- Closes the left end of the hollow space between a backing board and a wall band, where the rails end.
- Datum: the board's left end (x = 0, positive along the board), its face (depth 0), and mid-height.
- Band: 850 mm high, rear face at depth 102. It runs on past this end.
- Two frame tubes run on too. They fill depths 82 to 102, from the band's edges in to heights -400 and +403.
- On the board, keep clear of rails at -367 to -313 and +312 to +386, a tray at +145 to +193 from x = 40, and a pulley fork at -246 to -205 from x = 68.
- Fixing: 4.8 mm wood screws. No load; indoors, unseen.
- 200 a year.

The frame tubes pass through the plane that this piece closes, so a plain rectangle won't fit. Up to depth 80 the plate is the full 850 mm high. From there to depth 101 it narrows to 796 mm and slips between the tubes with 2 mm to spare below and 5 mm above. It ends 1 mm short of the band.

Two tabs, 40 mm wide and 50 mm long, fold onto the board at heights ±260, where rails, tray and fork leave room. Each takes one screw, 35 mm in from the board's end. Beside the tabs the plate starts at depth 6, which frees the bends.

2 mm aluminium 5052, laser cut and folded, is stiff enough for a plate without load. Nobody sees it, so it stays uncoated; its cut edges are broken by 0.3 mm for the fitter's hands.

The part in FreeCAD (millimetres):

```python
"""Left cap. Shuts the room behind the band where the rails end; its middle reaches between the frame's rails."""

import math

import FreeCAD as App
import Part
from FreeCAD import Vector

BAND_H, BAND_T, BAND_D = 850, 2, 104
LEFT_CAP_D, LEFT_CAP_H, LEFT_TAB_Y = 80, 796, 260
CAP_TAB = (50, 40)
CAP_HOLE_X = 35
CLEAR = {2.9: 3.2, 3: 3.4, 3.5: 4, 4: 4.5, 4.2: 5.2, 4.8: 5.2, 5: 5.5, 6: 6.6, 8: 9}    # clearance holes
EDGE_BREAK = 0.3                                                      # on cut edges that a hand meets, where a piece is too large to tumble


def folded(t, height, reach, y):
    """Section of sheet t thick at y, down the back of the cap and out along x, with an inner radius of t at the corner."""
    def arc(start, end, r):
        middle = Vector(t - r * math.sqrt(0.5), y, 2 * t - r * math.sqrt(0.5))
        return Part.Arc(start, middle, end).toShape()

    outer = [Vector(-t, y, height), Vector(-t, y, 2 * t), Vector(t, y, 0), Vector(reach, y, 0)]
    inner = [Vector(reach, y, t), Vector(t, y, t), Vector(0, y, 2 * t), Vector(0, y, height)]
    return Part.Face(Part.Wire([
        Part.makeLine(outer[0], outer[1]),
        arc(outer[1], outer[2], 2 * t),
        Part.makeLine(outer[2], outer[3]),
        Part.makeLine(outer[3], inner[0]),
        Part.makeLine(inner[0], inner[1]),
        arc(inner[1], inner[2], t),
        Part.makeLine(inner[2], inner[3]),
        Part.makeLine(inner[3], outer[0]),
    ]))


def block(xs, ys, zs):
    return Part.makeBox(xs[1] - xs[0], ys[1] - ys[0], zs[1] - zs[0], Vector(xs[0], ys[0], zs[0]))


def holes(d, spots, depth=200):
    """Holes along z, reaching depth to both sides of the XY plane."""
    return [Part.makeCylinder(d / 2, 2 * depth, Vector(x, y, -depth)) for x, y in spots]


def break_edges(sheet, t, size):
    """Chamfers both sides of the cut faces that the sheet, t thick, has so far; size 0 leaves them as the laser does."""
    if not size:
        return sheet
    cut = [edge for face in sheet.Faces if 2 * face.Area < t * sum(e.Length for e in face.Edges) for edge in face.Edges]
    return sheet.makeChamfer(size, [edge for edge in cut if sum(edge.isSame(e) for e in cut) == 1])


def plus(size):
    return (-size / 2, size / 2)


edge_break = EDGE_BREAK

cap = block((-BAND_T, 0), plus(BAND_H), (3 * BAND_T, LEFT_CAP_D))
middle = block((-BAND_T, 0), plus(LEFT_CAP_H), (LEFT_CAP_D, BAND_D - BAND_T - 1))
tabs = []
for s in (-1, 1):
    tab = folded(BAND_T, LEFT_CAP_D, CAP_TAB[0], s * LEFT_TAB_Y - CAP_TAB[1] / 2)
    tabs.append(tab.extrude(Vector(0, CAP_TAB[1], 0)))
cap = cap.multiFuse([middle] + tabs).removeSplitter()
cap = break_edges(cap, BAND_T, edge_break)
for hole in holes(CLEAR[4.8], [(CAP_HOLE_X, s * LEFT_TAB_Y) for s in (-1, 1)]):
    cap = cap.cut(hole)

result = cap
Part.show(result)
```
